Two people lower a full food pan, about 47 kg, into this tray on a weighing drawer, and it must find its place without careful aiming. The pan's floor measures 270 x 580 mm, its edge is rounded to 24 mm, and its walls lean out 16 mm over 307 mm of height. It stands on two runners 8 mm high, 75 mm to either side of the pan's centre, held by M5 screws at 227 and 4 mm to the front and 219 mm to the rear. M6 screws to the scale pass at 10 and 40 mm to the right, 279 mm to the front and 259 mm to the rear. A second pan stands alongside at 330 mm pitch. The machine is hosed down daily; 400 trays are needed a year.

The pan needs a loose fit low down and a wide mouth above. The tray is one piece of 3 mm 304, laser cut, with two side guides and two end stops folded up from its floor.

The guides and the rear stop stand upright for 62 mm and then lean out by 20° up to 88 mm. The lean adds 26 x tan 20° = 9.5 mm, so the pan's floor, its narrowest part, may come down about 14 mm off to either side and still slide in. The front stop is upright to its top: the pan's floor may come down 6.5 mm too far forward, and beyond that only its rounded edge leads it in, for some 8 mm more, where it still slopes at 38°. Once down, the pan has 2.5 mm of play on each side at its closest points, enough to keep it from jamming on its taper.

The guides are 400 mm long, against turning; the stops are 144 mm wide. Over the flares the tray is about 305 mm wide, which leaves 25 mm to the next one. The free corners are rounded to 20 and 26 mm for hands. A 120 x 440 mm window lightens the floor.

The model, in FreeCAD:

```python
"""Cradle: the tray. The pan's centre lies at x = 0, y = 337; x runs to the right, y to the rear, and z up from the ground, with the tray's underside at 564."""

import math
import FreeCAD as App
import Part
from FreeCAD import Vector

CROSS_TOP = 502
SHEET = 3
PAN = (320, 630, 307)
PAN_Y = 337
PAN_RIM = 9
PAN_TAPER = 16
WEIGH_WINDOW = (120, 440)
CELL = (112, 36, 28)
CELL_Y = (58, 596)
CELL_BAR, SPACER, SPACER_X, SPACER_SCREWS = (174, 40, 8), (50, 30, 20), 25, ((-15, 0), (15, 0))
CELL_LOW = CROSS_TOP + SHEET
WEIGH_LOW = CELL_LOW + CELL[2] + CELL_BAR[2] + SPACER[2]
CRADLE_LOW, CRADLE_STOP, CRADLE_GUIDE, CRADLE_H = WEIGH_LOW + SHEET, 144, 400, 88
CRADLE_PLAY, CRADLE_KNEE, CRADLE_FLARE = 2.5, 62, 20  # play on each side of the pan; above the knee the guides and the rear stop lean out and lead it in
RUNNER = (20, 8)
RUNNER_X = 75
RUNNER_SCREWS = (110, 333, 556)
PAN_LOW = CRADLE_LOW + SHEET + RUNNER[1]
CLEAR = {2.5: 2.9, 3: 3.4, 4: 4.5, 5: 5.5, 6: 6.6, 8: 9}


def holes(points, d, depth, top):
    """Cylinders for holes that go down from a height."""
    return [Part.makeCylinder(d / 2, depth, Vector(x, y, top), Vector(0, 0, -1)) for x, y in points]


def outline(corners):
    """A face from its corners, each a point and a radius; 0 keeps the corner sharp."""
    starts, arcs, ends = [], [], []
    for k, (p, r) in enumerate(corners):
        if not r:
            starts.append(p)
            arcs.append(None)
            ends.append(p)
            continue
        u = (corners[k - 1][0] - p).normalize()
        v = (corners[(k + 1) % len(corners)][0] - p).normalize()
        half = u.getAngle(v) / 2
        start, end = p + u * (r / math.tan(half)), p + v * (r / math.tan(half))
        middle = p + (u + v).normalize() * (r / math.sin(half) - r)
        starts.append(start)
        arcs.append(Part.Arc(start, middle, end).toShape())
        ends.append(end)
    edges = []
    for k, arc in enumerate(arcs):
        edges.append(Part.LineSegment(ends[k - 1], starts[k]).toShape())
        if arc:
            edges.append(arc)
    return Part.Face(Part.Wire(edges))


def strip(points, t, normal, r=None):
    """Section of folded sheet along the middle line through points, with inner bend radius r."""
    r = r or t
    ways = [(b - a).normalize() for a, b in zip(points, points[1:])]
    left = [normal.cross(w) for w in ways]
    mitres = [left[0], *((a + b) * (1 / (1 + a.dot(b))) for a, b in zip(left, left[1:])), left[-1]]
    inside = [0, *(1 if a.cross(b).dot(normal) > 0 else -1 for a, b in zip(ways, ways[1:])), 0]
    sides = {}
    for s in (1, -1):
        radii = [0 if i == 0 else r if i == s else r + t for i in inside]
        sides[s] = [(p + m * (s * t / 2), radius) for p, m, radius in zip(points, mitres, radii)]
    return outline(sides[-1] + sides[1][::-1])


def mirrored(half):
    return [*half, *((-x, y) for x, y in half[::-1])]


def spacer_screws(rows=CELL_Y):
    return [(SPACER_X + x, y) for y in rows for x, _ in SPACER_SCREWS]


RUNNER_BOLTS = [(k * RUNNER_X, y) for k in (-1, 1) for y in RUNNER_SCREWS]


def deck_holes(top):
    """The window, and the holes for the screws to the scale and those of the runners, down from the top of the tray's floor."""
    x, y, middle = WEIGH_WINDOW[0] / 2, WEIGH_WINDOW[1] / 2, sum(CELL_Y) / 2
    corners = [(-x, middle - y), (x, middle - y), (x, middle + y), (-x, middle + y)]
    window = outline([(Vector(a, b, top), 20) for a, b in corners]).extrude(Vector(0, 0, -SHEET))
    return [
        window,
        *holes(spacer_screws(), CLEAR[6], SHEET, top),
        *holes(RUNNER_BOLTS, CLEAR[5], SHEET, top),
    ]


def pan_front(high):
    """From the pan's middle to its front wall, at that height over its floor."""
    return PAN_RIM + PAN_TAPER - PAN[1] / 2 - PAN_TAPER * high / PAN[2]


def tips(shape, t, top):
    """The short edges across the sheet at the top of the walls."""
    return [e for e in shape.Edges if abs(e.Length - t) < 0.01 and abs(e.CenterOfMass.z - top) < 0.01]


def make_cradle():
    t, low, knee, top = SHEET, CRADLE_LOW + SHEET / 2, CRADLE_LOW + CRADLE_KNEE, CRADLE_LOW + CRADLE_H
    clear, flare = CRADLE_PLAY + t / 2, (top - knee) * math.tan(math.radians(CRADLE_FLARE))
    front, rear = PAN_Y + pan_front(top - PAN_LOW) - clear, PAN_Y - pan_front(knee - PAN_LOW) + clear
    side = rear - PAN_Y - (PAN[1] - PAN[0]) / 2

    floor = Part.makeBox(2 * side - 3 * t, rear - front - 3 * t, t, Vector(1.5 * t - side, front + 1.5 * t, CRADLE_LOW))
    path = mirrored([(side + flare, top), (side, knee), (side, low)])
    guides = strip([Vector(x, PAN_Y - CRADLE_GUIDE / 2, z) for x, z in path], t, Vector(0, -1, 0))
    guides = guides.extrude(Vector(0, CRADLE_GUIDE, 0))
    path = [(front, top), (front, low), (rear, low), (rear, knee), (rear + flare, top)]
    stops = strip([Vector(-CRADLE_STOP / 2, y, z) for y, z in path], t, Vector(1, 0, 0))
    stops = stops.extrude(Vector(CRADLE_STOP, 0, 0))
    cradle = floor.fuse(guides).fuse(stops).removeSplitter()

    cradle = cradle.makeFillet(26, [e for e in tips(cradle, t, top) if e.CenterOfMass.y < front + t])
    cradle = cradle.makeFillet(20, [e for e in tips(cradle, t, top) if e.CenterOfMass.y > front + t])
    return cradle.cut(deck_holes(CRADLE_LOW + t))


result = make_cradle()
Part.show(result)
```
